Four lugs per machine, 1,200 a year, hold a welded table frame down on the two cabinet legs of a boring machine. Each lies in the corner between an upright face of the frame and a leg's flat 2 mm roof, which is level with the frame's underside; an M8 thread sits under that roof, 25 mm out from the face, and can be 1.5 mm out of place in any direction because frame and cabinet are welded separately. The machine weighs about 275 kg and is lifted by its table frame, so allow for all of that hanging on two of the lugs, 1,350 N each.

A flat plate welded to the frame is enough: 50 mm square, laser cut from 5 mm S235, and coated with the frame.

The hole is 11 mm for an M8 bolt, which gives the 1.5 mm of float all round that the two weldments need. A large washer, 24 mm across, goes under the bolt's head. With the bolt hard against one side of the hole it still overlaps the far edge by 5 mm; a normal 16 mm washer would overlap by only 1 mm.

With the thread 1.5 mm out of place, the bolt pulls 26.5 mm from the welded edge, so the plate there carries 1,350 N × 26.5 mm = 35.8 N m. Over 50 × 5² / 6 = 208 mm³ that is 172 MPa, against a yield of 235 MPa. In 3 mm sheet it would be 477 MPa, and the lug would bend when the machine is lifted. The plate is square with its hole in the middle, so it can be welded on by any edge.

The model, in FreeCAD:

```python
"""Frame cleat. Its wide hole takes up what the welding of frame and cabinet leaves"""

import FreeCAD as App
import Part
from FreeCAD import Vector

CLEAT_W, CLEAT_T, CLEAT_HOLE = 50, 5, 11  # cleats by which the table frame is bolted on the legs

plate = Part.makeBox(CLEAT_W, CLEAT_W, CLEAT_T, Vector(-CLEAT_W / 2, -CLEAT_W / 2, 0))
hole = Part.makeCylinder(CLEAT_HOLE / 2, CLEAT_T)

result = plate.cut(hole)
Part.show(result)
```
